- Common return for the 51.2 V circuits of an electric carrier.
- Five cable lugs meet on it: the battery, two motor controllers, a brake chopper and a converter. All are on M6 screws.
- Two insulating standoffs carry it, 72 mm apart and 25 mm off a panel, with M6 threads in their ends. The battery's lug and the chopper's share those two screws.
- Current: up to 125 A, the main fuse's rating, entering at one end.
- Room along the bar: a fuse case begins 48 mm from its middle on one side.
- Closed bay, some damp, constant shaking.
- Number: 30 a year.

At 30 a year a piece of flat copper, sawn and drilled, does everything that is asked. I take 20 × 4 mm. The weakest section is across a 6.6 mm hole: (20 - 6.6) × 4 = 53.6 mm², which carries 125 A at 2.3 A/mm² and stays cool.

Five holes at a pitch of 18 mm place the outer two exactly 72 mm apart, on the standoffs. The lugs then sit side by side, each on its own screw except that the end screws also hold the bar. The three middle screws take lock nuts behind, where the standoffs leave 25 mm.

The bar is 92 mm long, which gives 10 mm beyond each end hole and ends 2 mm short of the fuse case.

The model, in build123d:

```python
"""Minus bar."""

from build123d import *

CLEAR = {2: 2.4, 3: 3.4, 4: 4.5, 5: 5.5, 6: 6.6, 8: 9, 10: 11, 12: 13}
BAR_W, BAR_T = 20, 4  # bus bars
MINUS_BAR_L = 92
MINUS_HOLES = (-36, -18, 0, 18, 36)
ON_FLOOR = (Align.CENTER, Align.CENTER, Align.MIN)

with BuildPart() as bar:
    Box(MINUS_BAR_L, BAR_W, BAR_T, align=ON_FLOOR)
    with Locations(*[(x, 0) for x in MINUS_HOLES]):
        Hole(CLEAR[6] / 2)

result = bar.part
```
